On a robot's wrist drive, a servo turns a 24-tooth pulley 1.2 times slower than itself, through an HTD belt of 5 mm pitch and 8 mm width. This is the pulley on the motor. From the motor's mounting face, the belt runs between 21 and 29 mm. The 14 mm shaft has a 17 mm shoulder at 4 mm and its tip at 30, with a 5 mm key from 9 to 27. An M5 end screw and a 42 mm washer close the end. Both shafts are already in place when the belt goes on, sideways. Peak torque is 3.8 N m at up to 3,840 rpm, and low inertia helps. Quantity: 300 a year.

The ratio gives 24 / 1.2 = 20 teeth, so the pulley is 30.7 mm across its teeth. It is turned from 6061 aluminium for low inertia, then grooved and broached. The key presses on the keyway's side with 3.8 / 0.007 = 540 N over 13 × 2 mm, or 21 MPa, which aluminium bears.

The toothed part runs from 20 to 30.5 mm, so the belt has at least 1 mm on either side. It has a single flange, 35.7 mm across, on the motor's side. The outer end stays open for the belt to slip on, and the washer then acts as the second flange. Since the pulley ends 0.5 mm beyond the shaft, the washer also clamps it.

A 22 mm hub reaches back to the shoulder. It leaves only 1.4 mm over the keyway's corners, its thinnest place.

CAD program (CadQuery, mm):

```python
"""Motor pulley. The motor's mounting face lies at z = 80, and its shaft points to +z."""

import math
import cadquery as cq

SMALL = {"shoulder": 4, "shaft": 14, "key": 5}
KEYWAY_TO = {22: 13.8, 14: 9.3}  # DIN 6885, from the axis
BELT_PITCH = 5
MOTOR_TEETH = 20
GROOVE, GROOVE_DEEP = 3.2, 2.2
BEND_MOTOR_W = 80
BELT_W = 100
PULLEY_TOP = 110.5


def keyway(frame, z0, z1):
    """A hub's keyway on +x, DIN 6885."""
    return (
        cq.Workplane("XY", origin=(0, 0, z0))
        .box(KEYWAY_TO[frame["shaft"]], frame["key"], z1 - z0, centered=(False, True, False))
    )


def pulley_r(teeth):
    return teeth * BELT_PITCH / math.pi / 2 - 0.57


def pulley_section(teeth, low, lead=0.3):
    r = pulley_r(teeth)
    hub, flange, bore = 22 / 2, r + 5 / 2, SMALL["shaft"] / 2
    return [
        (hub - lead, low),
        (hub, low + lead),
        (hub, BELT_W - 2),
        (flange - lead, BELT_W - 2),
        (flange, BELT_W - 2 + lead),
        (flange, BELT_W - lead),
        (flange - lead, BELT_W),
        (r, BELT_W),
        (r, PULLEY_TOP - lead),
        (r - lead, PULLEY_TOP),
        (bore + lead, PULLEY_TOP),
        (bore, PULLEY_TOP - lead),
        (bore, low + lead),
        (bore + lead, low),
    ]


def pulley(teeth, low):
    body = (
        cq.Workplane("XZ")
        .polyline(pulley_section(teeth, low))
        .close()
        .revolve(360, (0, 0, 0), (0, 1, 0))
    )
    grooves = (
        cq.Workplane("XY", origin=(0, 0, BELT_W))
        .polarArray(pulley_r(teeth) - GROOVE_DEEP + GROOVE, 0, 360, teeth)
        .slot2D(2 * GROOVE, GROOVE)
        .extrude(PULLEY_TOP - BELT_W)
    )
    return body.cut(grooves).cut(keyway(SMALL, low, PULLEY_TOP))


MOTOR_PULLEY = (MOTOR_TEETH, BEND_MOTOR_W + SMALL["shoulder"])

result = pulley(*MOTOR_PULLEY)
```
